Our toy robot's eyes are one dark visor that glows when a lamp behind it comes on. With the lamp off, nobody should see into the head.

The opening in the face is about 32 wide and 19 high, from y −10.7 to 8.4, with y up from the ear axis and z forward. The helmet's surface there is domed: 18.7 forward on the centre line, falling back to about 17 at the top edge. Round the opening runs a raised border, about 1.5 wide and 0.4 proud of that surface. Behind the opening the head has three 2.0 studs, at (±6.5, 10.6) and (0, −12.2), each rising from a flat land at z 6.3 towards the rear; their ends are formed over at z 5. The 5 mm lamp ends at z 3.6. The visor goes in from behind, and a child's thumb will press on it. We need 100,000 a year.

Light has to come through, the inside has to stay hidden and a thumb must not crack it. Smoked polycarbonate does all three, and injection moulding gives the domed face its gloss straight from the tool.

The outside follows the helmet 0.2 mm below its surface, and so 0.6 mm below the raised border, which shields the visor's edge. It doesn't shield the middle: the dome there stands about 1 mm ahead of the border's top, so a flat knock lands on the polycarbonate and may scratch its gloss. It is a hollow cap with a front about 1.4 mm thick throughout, which keeps the tint even. The sides reach back to z 5, and the fit leaves 0.14 mm to the opening all round.

Three tabs, 4.2 mm wide and 1.3 mm thick, lie between z 5 and 6.3 with 2.15 mm holes for the studs. They reach behind the face, so a push from outside goes into the formed stud heads and a pull into the lands. The tabs lie at the visor's rear rim, so the mould parts there and opens straight.

CAD program (build123d, mm):

```python
"""Visor."""

import math
from bisect import bisect
from functools import cache
from itertools import accumulate
from build123d import *

def rect(x0, x1, y0, y1, r=0):
    return [(x0, y0, r), (x1, y0, r), (x1, y1, r), (x0, y1, r)]


def both(corners):
    """A symmetric outline from its +X half."""
    return [*corners, *((-c[0], *c[1:]) for c in corners[::-1] if c[0])]


SKIN_DRAFT = 1.5
RIB_DRAFT = 0.6
STUD_D = 2.0
SLIP = 0.15
HEAD = (None, ((-16, -14.2, 14.2, -14.4, 15.4, 2.2), (-12, -16.6, 16.6, -17, 17.4, 2.2), (-6.5, -18.8, 18.8, -19, 18.6, 2.2), (19.4, -19.6, 19.6, -20, 18.8, 2.1)), (19, 0))
VISOR = both([(2.9, -9.3, 0.6), (4.1, -10.7, 0.6), (9, -9.6, 12), (14.6, -6, 5), (16.1, 1.5, 20), (15.4, 7, 3.5), (7, 8.4, 30)])
VISOR_PEGS = ((-6.5, 10.6), (6.5, 10.6), (0, -12.2))
VISOR_RIM = 5
TAB = 1.3


def section(y, x0, x1, high, n, base, slope):
    """Half an outline across Y, from z = base to high. n: 2 is an ellipse, 6 nearly square. It leans in by slope, the draft."""
    x, wide, rise = (x0 + x1) / 2, (x1 - x0) / 2, high - base
    lean = min(slope * abs(rise), 0.6 * wide)
    turns = [k * math.pi / 400 for k in range(401)]
    ups = [abs(math.sin(t)) ** (2 / n) if 0 < k < 400 else 0 for k, t in enumerate(turns)]
    fine = [Vector(x + (wide - lean * u) * math.copysign(abs(math.cos(t)) ** (2 / n), math.cos(t)), y, base + rise * u) for t, u in zip(turns, ups)]
    run = [0, *accumulate((b - a).length for a, b in zip(fine, fine[1:]))]
    spots = [(bisect(run, s := run[-1] * k / 12) - 1, s) for k in range(1, 12)]
    points = [fine[0], *(fine[i] + (fine[i + 1] - fine[i]) * ((s - run[i]) / (run[i + 1] - run[i])) for i, s in spots), fine[-1]]
    ways = [Vector(-lean, 0, way * rise).normalized() * (run[-1] / 12) for way in (1, -1)]
    return Wire([Edge.make_spline(points, ways, parameters=list(range(13)), scale=False), Edge.make_line(fine[-1], fine[0])])


def rounded(row, depth, keep):
    """Rows that close an end over depth: keep 0 gives a dome, 1 a barrel that keeps its width."""
    y, x0, x1, z0, z1, n = row
    x, out = (x0 + x1) / 2, []
    for f in (0.12, 0.2, 0.3, 0.4, 0.5, 0.6, 0.7, 0.8, 0.87, 0.93, 0.97, 0.99, 1):
        fx = keep + (1 - keep) * f
        out.append((y + depth * (1 - math.sqrt(1 - f * f)), x + (x0 - x) * fx, x + (x1 - x) * fx, z0 * f, z1 * f, n))
    return out


def even(rows):
    """Rows at even steps, on curves that pass through the given ones and never overshoot them."""
    steps = [math.hypot(b[0] - a[0], max(abs(v - u) for u, v in zip(a[1:5], b[1:5]))) for a, b in zip(rows, rows[1:])]
    rates = [[(v - u) / h for u, v in zip(a, b)] for a, b, h in zip(rows, rows[1:], steps)]
    slopes = [rates[0], *([2 * p * q / (p + q) if p * q > 0 else 0 for p, q in zip(a, b)] for a, b in zip(rates, rates[1:])), rates[-1]]
    out, count = [], min(max(round(sum(steps) / 4), 14), 28)
    for i in range(count):
        s, k = i * sum(steps) / (count - 1), 0
        while k < len(steps) - 1 and s > steps[k]:
            s, k = s - steps[k], k + 1
        t, h = s / steps[k], steps[k]
        out.append([(1 + 2 * t) * (1 - t) ** 2 * a + t * (1 - t) ** 2 * h * p + t * t * (3 - 2 * t) * b + t * t * (t - 1) * h * q
                    for a, b, p, q in zip(rows[k], rows[k + 1], slopes[k], slopes[k + 1])])
    return out


@cache
def half(form, side, proud=0.0):
    """One half of a skin, lofted along Y and running a little past its seam. form: (start, rows, end), an end being (depth, keep) or None if open.
    proud moves the surface out, or in if negative."""
    start, rows, end = form
    near = lambda r, k: (r[max(k - 1, 0)], r[min(k + 1, len(r) - 1)])
    slope = lambda a, b, i: (b[i] - a[i]) / (b[0] - a[0])
    rows = [(r[0], *(r[i] - proud * math.hypot(1, slope(*near(rows, k), i)) * (1 if i % 2 else -1) for i in range(1, 5)), r[5]) for k, r in enumerate(rows)]
    for way, how in ((1, start), (-1, end)):
        first, *rest = rows[::way]
        first = (first[0] - way * (proud if how else -proud), *first[1:])
        rows = ((rounded(first, way * max(how[0] + proud, 1), how[1]) if how else [first]) + rest)[::way]
    rows = even(rows)
    steep = [min(math.hypot(1, max(abs(slope(*near(rows, k), i)) for i in (1, 2))), 4) for k in range(len(rows))]
    base = -side * (0.9 - 0.15 * proud)
    return Solid.make_loft([section(*r[:3], r[4] if side > 0 else r[3], r[5], base, math.tan(math.radians(SKIN_DRAFT)) * s) for r, s in zip(rows, steep)])


def outline(corners, grow=0.0, z=0.0):
    """A closed wire through corners, rounded where they have a radius, and moved out all round by grow."""
    if sum(a[0] * b[1] - b[0] * a[1] for a, b in zip(corners, [*corners[1:], corners[0]])) < 0:
        corners = corners[::-1]
    spots, bends = [Vector(c[0], c[1], z) for c in corners], []
    for k, c in enumerate(corners):
        into, away = (spots[k] - spots[k - 1]).normalized(), (spots[(k + 1) % len(spots)] - spots[k]).normalized()
        turn = math.atan2(into.cross(away).Z, into.dot(away))
        out = (into + away).normalized().cross(Vector(0, 0, 1))
        tip, sense = spots[k] + out * (grow / math.cos(turn / 2)), math.copysign(1, turn)
        if len(c) > 2 and c[2]:
            room = 0.46 * min((spots[k] - spots[j % len(spots)]).length for j in (k - 1, k + 1)) / abs(math.tan(turn / 2))
            r = max(min(c[2], room) + sense * grow, 0.15)
            leg = r * abs(math.tan(turn / 2))
            bends.append((tip - into * leg, tip - out * (sense * r * (1 / math.cos(turn / 2) - 1)), tip + away * leg))
        else:
            bends.append((tip,))
    edges = []
    for bend, following in zip(bends, [*bends[1:], bends[0]]):
        edges += [Edge.make_three_point_arc(*bend)] if len(bend) > 1 else []
        edges.append(Edge.make_line(bend[-1], following[0]))
    return Wire(edges)


def slab(corners, z0, z1, draft=1.0, grow=0.0):
    """An outline at z0, extruded to z1. It narrows on the way by draft, or widens if that is negative."""
    shrink = abs(z1 - z0) * math.tan(math.radians(draft))
    if not draft:
        return Solid.extrude(Face(outline(corners, grow, z0)), (0, 0, z1 - z0))
    return Solid.make_loft([outline(corners, grow, z0), outline(corners, grow - shrink, z1)], ruled=True)


def strip(a, b, width, r=0):
    """The outline of a bar from a to b."""
    across = (Vector(*b) - Vector(*a)).normalized().cross(Vector(0, 0, width / 2))
    return [(p[0] + way * across.X, p[1] + way * across.Y, r) for p, way in ((a, 1), (b, 1), (b, -1), (a, -1))]


def post(at, d, z0, z1, draft=None):
    """A round post or hole of diameter d at z0, which widens towards z1."""
    draft = RIB_DRAFT if draft is None else draft
    plane, high = Plane((*at, z0), x_dir=(0.6, 0.8, 0), z_dir=(0, 0, z1 - z0)), abs(z1 - z0)
    return Solid.make_cone(d / 2, d / 2 + high * math.tan(math.radians(draft)), high, plane) if draft else Solid.make_cylinder(d / 2, high, plane)


def within(solid, corners, z0, z1, draft=1.0, grow=0.0):
    """What of a solid lies inside a slab."""
    return solid - (slab(rect(-160, 160, -160, 160), -110, 110, 0) - slab(corners, z0, z1, draft, grow))


def visor_room(wall):
    return within(half(HEAD, 1, -0.2 - wall), VISOR, VISOR_RIM - 1, 25, 0.6, -0.05 - wall * 0.8)


with BuildPart() as part:
    add(within(half(HEAD, 1, -0.2), VISOR, VISOR_RIM, 25, 0.6, -0.05))
    add([slab(strip((x, y * 0.65), (x, y + math.copysign(2, y)), 4.2, 1), VISOR_RIM, VISOR_RIM + TAB, 0) for x, y in VISOR_PEGS])
    add(visor_room(1.4), mode=Mode.SUBTRACT)
    add([post(at, STUD_D + SLIP, 0, 9, 0) for at in VISOR_PEGS], mode=Mode.SUBTRACT)

result = part.part
```
